Inside a machine column, a bronze lifting nut has to carry about 130 kg (1,275 N) on two thin upright lugs, and this part joins them. From the screw's axis and the nut's flange seat: the nut's barrel is 32 mm in diameter and rises 32 mm, its 55 mm flange lies below the seat with six M6 screws on a 45 mm circle, and its grease hole is 20 mm up, midway between two of the screws; the lugs' inner faces stand at y = +70 and y = -170, and each lug covers x = -28 to beyond +28. At the top of the stroke a fixed ring of 64 mm outside diameter must stop on the part 40 mm above the seat, grease comes from the front (+x) at the height of the grease hole, and 20 are made a year.

This is a short beam between two lugs with the nut off centre, so I saw it from 6061-T6 flat bar and mill it: 56 x 240 x 40 mm.

The load bends it by 1,275 N x 70 x 170 / 240 = 63 N m. Beside the bore, where screw holes also cut the section, about 19.5 mm of width is left: 63,000 / (19.5 x 40² / 6) = 12 MPa. The 40 mm height is set by the upper stop, not by strength.

The bore is 32.5 mm, so the barrel passes freely and the flange carries the load upward against the underside. The six M6 threads only hold the nut and keep it from turning.

Each end has two M8 threads, 28 mm apart, for its lug. A cross hole from the front face meets the bore at the nut's grease hole and takes an M6 nipple.

Left open at the top, 12 mm above the grease hole, the 0.25 mm gap round the barrel would let most of the grease escape instead of going through the thread. So the bore has a groove 35 mm in diameter and 2.7 mm wide, its middle 28 mm above the seat, for a 32 x 2 mm nitrile O-ring round the barrel. The groove leaves the ring 1.5 mm, which squeezes it by a quarter.

In its groove the ring is 31 mm wide inside, and a sharp 32 mm barrel would cut it on the way in. I therefore ask the nut's designer for a lead-in on the barrel's top edge, 2 mm long at 20°, which narrows the end to 30.5 mm.

CAD program (CadQuery, mm):

```python
"""Nut carrier. The origin is the middle of the block: the screw's axis stands at y = 50, and the nut's flange seat is the underside, z = -20."""

import cadquery as cq

PITCH = {3: 0.5, 4: 0.7, 5: 0.8, 6: 1, 8: 1.25, 10: 1.5, 12: 1.75}
LEAD_IN = 0.5
SCREW_Y = 50
NUT_D = 32
NUT_PCD = 45
RING_GROOVE_D, RING_GROOVE_W, RING_UP = 35, 2.7, 28  # for a 32 x 2 O-ring round the nut's barrel; its middle's height above the flange seat
CARRIER_W, CARRIER_H, CARRIER_HALF, CARRIER_BOLT = 56, 40, 120, 14
SIDES = (-1, 1)


def tap(points, m, depth):
    """A blind thread, with its core hole three pitches deeper."""
    core = points.circle((m - PITCH[m]) / 2).extrude(depth + 3 * PITCH[m])
    return core.union(points.circle(m / 2).extrude(depth))


carrier = (
    cq.Workplane("XY")
    .box(CARRIER_W, 2 * CARRIER_HALF, CARRIER_H)
    .faces(">Z")
    .workplane(origin=(0, SCREW_Y, 0))
    .hole(NUT_D + 0.5)
    .faces("<Z")
    .edges("%CIRCLE")
    .chamfer(LEAD_IN)
)

flange_seat = cq.Workplane("XY", origin=(0, SCREW_Y, -CARRIER_H / 2))
ring_groove = (
    flange_seat.workplane(offset=RING_UP - RING_GROOVE_W / 2)
    .circle(RING_GROOVE_D / 2)
    .extrude(RING_GROOVE_W)
)
carrier = carrier.cut(ring_groove)  # the ring keeps the grease from escaping upward
carrier = carrier.cut(tap(flange_seat.polarArray(NUT_PCD / 2, 90, 360, 6), 6, 15))

nipple = cq.Workplane("YZ", origin=(0, SCREW_Y, 0)).circle(6 / 2).extrude(CARRIER_W / 2)
carrier = carrier.cut(nipple)  # grease nipple

for side in SIDES:
    end = cq.Workplane(cq.Plane((0, side * CARRIER_HALF, 0), (1, 0, 0), (0, -side, 0)))
    carrier = carrier.cut(tap(end.pushPoints([(-CARRIER_BOLT, 0), (CARRIER_BOLT, 0)]), 8, 18))

result = carrier
```
